Two hundred thousand screws a year are to drive the wire clamps of a fuse disconnector. The screw turns without advancing and must never fall out. From the front face of the copper tail on which its tip bears, a plastic shoulder with a 5.6 mm hole lies 14.8 away, then a well 8.3 across runs to a rim at 18.8, where it narrows to 6.6; the driver comes in through that rim. The clamp has an M5 x 0.8 thread 4 mm long, which travels between 0.3 and 13.6 from the tail. Fitters use cross or flat drivers set to 2.5 N m, which presses the tip on the tail with about 2,500 N.

Tip and head fix the length: the shank is 15 long, so the tip meets the tail while the head stays just clear of the plastic shoulder. The head is 8 across, too wide for the 6.6 rim, and 3.6 high, which leaves 0.2 of end play. That makes the screw captive without a ring.

Both drives have to be reached through the rim. The cross is 5.2 over its arms and 2.4 deep; a slot 1.1 wide and 1.3 deep runs through it. Below the cross 1.2 of head remains.

The shank works in compression: 2,500 / 14.2 = 176 MPa on an M5 thread, plus the twist. Cold-headed 23MnB4 with a rolled thread, hardened and zinc-plated, takes this and resists wear of the recess. The tip has a 0.5 chamfer to start the clamp's thread.

The model, in build123d:

```python
"""Terminal screw. z = 0 is the underside of the head; the tip, which bears on the tail, is at z = -15, and the drives face +z."""

from build123d import *

SCREW_D = 5
SCREW_L = 15
HEAD_D = 8
HEAD_H = 3.6
CROSS, CROSS_W, CROSS_DEEP, SLOT_DEEP = 5.2, 1.1, 2.4, 1.3


def profile(points, radius=0):
    """A face through the points, with its corners rounded."""
    with BuildSketch() as sketch:
        with BuildLine():
            if radius:
                FilletPolyline(*points, radius=radius, close=True)
            else:
                Polyline(*points, close=True)
        make_face()
    return sketch.sketch


def cross_recess():
    """Four arms with a nick between each two."""
    w, arm = CROSS_W / 2, CROSS / 2
    quarter = [(arm, -w), (arm, w), (1.25, w), (1.35, 1.35), (w, 1.25)]
    return [(x * c - y * s, x * s + y * c) for c, s in ((1, 0), (0, 1), (-1, 0), (0, -1)) for x, y in quarter]


def screw_section(shank_d):
    r, head = shank_d / 2, HEAD_D / 2
    return [(0, -SCREW_L), (r - 0.5, -SCREW_L), (r, -SCREW_L + 0.5), (r, -0.2), (r + 0.2, 0), (head - 0.2, 0), (head, 0.2), (head, HEAD_H - 0.2), (head - 0.2, HEAD_H), (0, HEAD_H)]


with BuildPart() as part:
    with BuildSketch(Plane.XZ):
        add(profile(screw_section(SCREW_D)))
    revolve()
    with BuildSketch(Plane.XY.offset(HEAD_H)):
        add(profile(cross_recess()))
    extrude(amount=-CROSS_DEEP, mode=Mode.SUBTRACT)
    with Locations((0, 0, HEAD_H)):
        Box(2 * HEAD_D, CROSS_W, 2 * SLOT_DEEP, mode=Mode.SUBTRACT)

result = part.part
```
